Two lithium cells, each 14.5 mm across and 50.5 long, keep a robot's encoders alive and must stay put while the base is jolted. They lie side by side under a removable lid, with a gap of 1.2 between them and a foam pad on the lid side. Taking the middle of the pair as datum, two M3 posts stand at ±28.5 along the cells and end level with the cells' undersides. The retainer bears on the posts. On its other side it carries a small circuit board, on two press-in standoffs that need 4.2 mm holes at ±21. The whole pack comes out through a window of 78 × 37. Indoor use; 300 a year.

A shallow channel does both jobs: its floor presses the cells into the foam, and its sides stop them rolling. It is laser cut from 1.5 mm DC01, bent twice and zinc plated, which needs no special tool.

The cells take 2 × 14.5 + 1.2 = 30.2 mm, so the channel is 31 inside and 34 outside, which passes the 37 mm window. Its sides rise 9.5 above the floor, past the cells' middle at 7.25, so a cell can't climb out. The length of 67 leaves 5 mm beyond each post hole's centre and also passes the window. The post holes are 3.4 for M3, and the 4.2 holes for the standoffs lie on the same centre line. The ends stay open for the leads; the posts themselves stop the cells from sliding out.

CAD program (CadQuery, mm):

```python
"""Battery retainer."""

import math
import cadquery as cq

CLEARANCE = {3: 3.4, 4: 4.5, 5: 5.5, 6: 6.6, 8: 9, 10: 11, 12: 13.5}


def polar(radius, angle):
    return radius * math.cos(math.radians(angle)), radius * math.sin(math.radians(angle))


def bolt_circle(pcd, count, start=0):
    return tuple(polar(pcd / 2, start + 360 * k / count) for k in range(count))


LID_SHEET = 1.5
RETAINER = (67, 34, 11)
RETAINER_SPOTS = bolt_circle(57, 2)
BOARD_SPOTS = bolt_circle(42, 2)

t, (length, width, height) = LID_SHEET, RETAINER

# The bends have an inside radius of one thickness.
inside = (
    cq.Workplane("XY", origin=(0, 0, t))
    .box(length, width - 2 * t, height - t, centered=(True, True, False))
    .edges("|X and <Z")
    .fillet(t)
)
retainer = (
    cq.Workplane("XY")
    .box(length, width, height, centered=(True, True, False))
    .edges("|X and <Z")
    .fillet(2 * t)
    .cut(inside)
)

retainer = (
    retainer.faces("<Z")
    .workplane(origin=(0, 0, 0))
    .pushPoints(RETAINER_SPOTS)
    .hole(CLEARANCE[3])
    .faces("<Z")
    .workplane(origin=(0, 0, 0))
    .pushPoints(BOARD_SPOTS)
    .hole(4.2)
)

result = retainer
```
